- Innermost drive tube of a robot's wrist; paint hoses pass through it in a 40 mm way.
- Datum: the point where two wrist axes meet, measured back along the tube.
- Front: a bevel mate of 25 teeth, module 2.5; the hoses' path turns 60°. A hose elbow's leg, 45.9 mm in diameter, reaches in to 24 mm and turns in the bore against a ring seal.
- A ball bearing of 50 mm bore sits at 27 to 34 mm, behind a 0.5 mm shim; needles run on a 50 mm track at 52 to 72 mm.
- The gear round it has a 51.5 mm bore from 72 to 105 mm. Ahead of that it opens in steps for the needles and the ball bearing, and to 68 mm round the tube's head, at 19.4 to 27 mm.
- A spur wheel, 47 mm bore, sits at 106 to 114 mm.
- A seal runs on a 43.6 mm track near 133 mm; the room ends at 139 mm.
- Torque: 20 N·m, 30 N·m peak. Greased.
- 300 a year.

Behind the needles, the tube has to fit between a 40 mm hose way and a 51.5 mm bore. Needles run directly on the tube, which saves an inner ring but asks for a hard surface. So it is 16MnCr5, turned, with milled bevel teeth, case-hardened and ground.

The outside steps down from the teeth: 50 mm for the bearings, 47 for the spur wheel, 43.6 for the seal. Each part goes on from behind, and the tail's taper protects the seal. The ball bearing is 0.012 mm tight and has to pass the needle track, so it goes on 60 °C warmer than the tube: its bore then grows by 0.036 mm and does not score the track.

From 24.5 to 100 mm the bore is 44 mm, for a plastic liner that keeps the hoses off the steel and snaps into a groove. The wall at that groove is still 2.5 mm, and 30 N·m gives under 4 MPa.

The front bore is 46 mm, a plain bearing for the elbow's leg with a groove for its seal. A 3 mm key slot under the wheel backs up its press fit.

The model, in build123d:

```python
"""Bevel tube."""

import math
from typing import NamedTuple
from build123d import *

class Turned(NamedTuple):
    """A round piece along z. Steps are (diameter, from, to); a pair of diameters makes a cone."""
    outside: list
    inside: list = ()
    grooves: list = ()
    recesses: list = ()
    edge: float = 0.4
    thread: tuple = ()
    blends: list = ()  # inside corners (diameter, z) that are rounded


def polar(radius, angle):
    return radius * math.cos(math.radians(angle)), radius * math.sin(math.radians(angle))


def radial(radius, angle, z):
    return Rot(0, 0, angle) * Pos(radius, 0, z) * Rot(0, 90, 0)


WRIST_ANGLE = 60
BASE = Location()
SEAT = 0.012
WRIST_BORE = 40
LINER_D = 44
LINER_GROOVE = (45, 30, 34)
RING_FACE = {4: (114, 127), 5: (93, 105), 6: (106, 114)}
BEVEL_BACKLASH = 0.05
SHIM = 0.5
BEVEL_MODULE, OUTER_BEVEL, INNER_BEVEL, BEVEL_ADDENDUM, BEVEL_DEDENDUM = 2.5, 34, 25, 2, 2.5  # stub teeth
OUTER_CROWN = [((74, 87), 19.4, 22.8), (87, 22.8, 30)]
INNER_CROWN = [((54.2, 64.5), 13.7, 16.3), (64.5, 16.3, 24)]
BEND_SEAT, BORE_GLAND = (46, INNER_CROWN[0][1], 24.5), (48.9, 20, 22)  # each leg of a hose bend is a plain bearing in a gear's ground bore
SEAL_TRACK = 43.6
GEAR_6_SEAT = 47
BEVEL_TUBE = Turned([*INNER_CROWN, (54, 24, 27 - SHIM), (50 + SEAT, 27 - SHIM, RING_FACE[6][0]), (GEAR_6_SEAT, RING_FACE[6][0], 115), (SEAL_TRACK, 115, 136), ((SEAL_TRACK, 42.4), 136, 138)],
                    [BEND_SEAT, (LINER_D, BEND_SEAT[2], 100), (WRIST_BORE, 100, 138)], recesses=[BORE_GLAND, LINER_GROOVE], edge=0.3)
RING_KEY = (3, 3, 8)


def rod(d, z0, z1, at=BASE):
    return at * Solid.make_cylinder(d / 2, z1 - z0, Plane.XY.offset(z0))


def cut(*solids):
    add(list(solids), mode=Mode.SUBTRACT)


def bore(steps, at=BASE):
    for step in steps:
        cut(rod(*step, at))


def spun(points):
    """The solid that a closed (radius, z) profile sweeps about z."""
    return Solid.revolve(Face(Wire.make_polygon([(r, 0, z) for r, z in points])), 360, Axis.Z)


def flank(steps, edge, way):
    """The (radius, z) line of a row of steps with its square outer corners chamfered; way is 1 outside, -1 in a bore."""
    points = [(d / 2, z) for size, *span in steps for d, z in zip(size if isinstance(size, tuple) else (size, size), span)]
    points = [(points[0][0] - way * 9, points[0][1]), *dict.fromkeys(points), (points[-1][0] - way * 9, points[-1][1])]
    line = []
    for before, here, after in zip(points, points[1:], points[2:]):
        a, b = Vector(here) - Vector(before), Vector(after) - Vector(here)
        size = min(edge, 0.45 * a.length, 0.45 * b.length)
        if here[0] and way * a.normalized().cross(b.normalized()).Z > 0.98:
            line += [tuple(p)[:2] for p in (Vector(here) - a.normalized() * size, Vector(here) + b.normalized() * size)]
        else:
            line.append(here)
    return line


def turn(shape):
    """Revolves a round piece and cuts its grooves."""
    outside = flank(shape.outside, shape.edge, 1)
    add(spun([(0, outside[0][1]), *outside, (0, outside[-1][1])]))
    if shape.inside:
        inside = [p for p in flank(shape.inside, shape.edge, -1) if p[0]]
        cut(spun([(0, inside[0][1]), *inside, (0, inside[-1][1])]))
    for d, z0, z1 in shape.grooves:
        cut(spun([(d / 2, z0), (d, z0), (d, z1), (d / 2, z1)]))
    bore(shape.recesses)


def polygon(points):
    return Face(Wire.make_polygon(points))


def half_tooth(module, teeth, radius, backlash):
    """Half the angle, in degrees, that a 20 degree involute tooth takes at a radius."""
    pitch = module * teeth / 2
    pressure = math.acos(min(1, pitch * math.cos(math.radians(20)) / radius))
    return math.degrees((math.pi * module / 2 - backlash) / (2 * pitch) + math.tan(math.radians(20)) - math.radians(20) - math.tan(pressure) + pressure)


def bevel_gap(teeth):
    """A bevel gear's tooth gap on +x, seen from the cones' apex: its outline in the plane z = 1."""
    cone = math.radians(90 - WRIST_ANGLE / 2)
    pitch, sides = BEVEL_MODULE * teeth / 2, []
    back = pitch / math.cos(cone)
    for height in (-BEVEL_DEDENDUM, -1.2, 0, 1.2, BEVEL_ADDENDUM + 0.5):
        virtual = teeth / math.cos(cone)
        along, across = polar(back + height, 180 / virtual - half_tooth(BEVEL_MODULE, virtual, back + height, BEVEL_BACKLASH))
        z = pitch / math.tan(cone) - (along - back) * math.sin(cone)
        sides.append(((pitch + (along - back) * math.cos(cone)) / z, across / z))
    return [(x, -y) for x, y in sides] + sides[::-1]


def bevel_teeth(teeth, phase):
    """Cuts the gaps of a straight bevel gear whose apex is the origin; phase is 0 for a gap on +x, 0.5 for a tooth."""
    crown = OUTER_CROWN if teeth == OUTER_BEVEL else INNER_CROWN
    near, far = ([Vector(x, y, 1) * z for x, y in bevel_gap(teeth)] for z in (crown[0][1] - 1, crown[1][2] - 0.5))
    walls = [polygon([near[k - 1], near[k], far[k], far[k - 1]]) for k in range(len(near))]
    gap = Solid(Shell([polygon(near[::-1]), *walls, polygon(far)]))
    cut(*(Rot(0, 0, 360 * (k + phase) / teeth) * gap for k in range(teeth)))


def key_place(d, key, z):
    """Where a parallel key lies in a shaft: on +x, sunk by 0.6 of its height (DIN 6885)."""
    return radial(d / 2 - 0.6 * key[1], 0, z)


def key_shape(key, tight=0):
    with BuildPart() as bar:
        with BuildSketch():
            SlotOverall(key[2], key[0] + tight)
        extrude(amount=key[1])
    return bar.part


TUBE_KEY = key_place(GEAR_6_SEAT, RING_KEY, sum(RING_FACE[6]) / 2 + 0.3)

with BuildPart() as tube:
    turn(BEVEL_TUBE)
    bevel_teeth(INNER_BEVEL, 0)
    cut(TUBE_KEY * key_shape(RING_KEY))

result = tube.part
```
